At each end of a crane's walkway deck, the open ends of two members must be closed and tied together. Measured from the runway's centre line at deck level, the main box beam reaches 75 mm to either side and 200 mm down, with 10 mm walls; the walkway's edge tube, 50 mm square, has its outer face at 610 mm and its top at deck level. The tube runs 750 mm past its last bracket, and a person there may load its end with 1.5 kN. Nothing may stand above deck level, and the deck may grow by 20 mm at most at each end. Twenty a year.

One plate does both jobs: it caps the tube and the beam, and acts as a bracket between them. It is laser-cut from 10 mm S235 and welded on, so the deck grows by 10 mm.

Its outline follows the load. It is 200 mm deep at the beam, where bending is greatest, and tapers to the tube's 50 mm. With 1.5 kN on the tube's axis at 585 mm, the worst section lies part way along the taper: at 400 mm it is 109 mm deep, and 1,500 x 185 / (10 x 109² / 6) gives 14 MPa. Stiffness and welding, not strength, call for the thickness.

The top edge is straight and flush with the deck. Corners have a radius of 5 mm. The plate has no holes: one into the beam would leave its end open to rain. No cable needs a way through here, and the beam has other openings that vent it during welding. The plate's cut edges are ground by hand together with the welds, before painting.

CAD program (build123d, mm):

```python
"""Deck end plate."""

from build123d import *

BEAM = (150, 200, 10)
LEG = (150, 150, 10)
LIGHT = (50, 50, 4)
FACE = LEG[0] / 2
EDGE = 610  # from the runway's centre line
END_PLATE_T = 10


def outline(points, plane=Plane.XY):
    """A polygon; a third number rounds that corner."""
    with BuildSketch(plane) as sketch:
        Polygon(*[p[:2] for p in points], align=None)
        for x, y, radius in (p for p in points if len(p) > 2):
            fillet(sketch.vertices().sort_by_distance((x, y, 0))[0], radius)
    return sketch.sketch


with BuildPart() as part:
    extrude(outline([(-FACE, -BEAM[1], 5), (FACE, -BEAM[1], 5), (EDGE, -LIGHT[1], 5), (EDGE, 0, 5), (-FACE, 0, 5)]), END_PLATE_T)

result = part.part
```
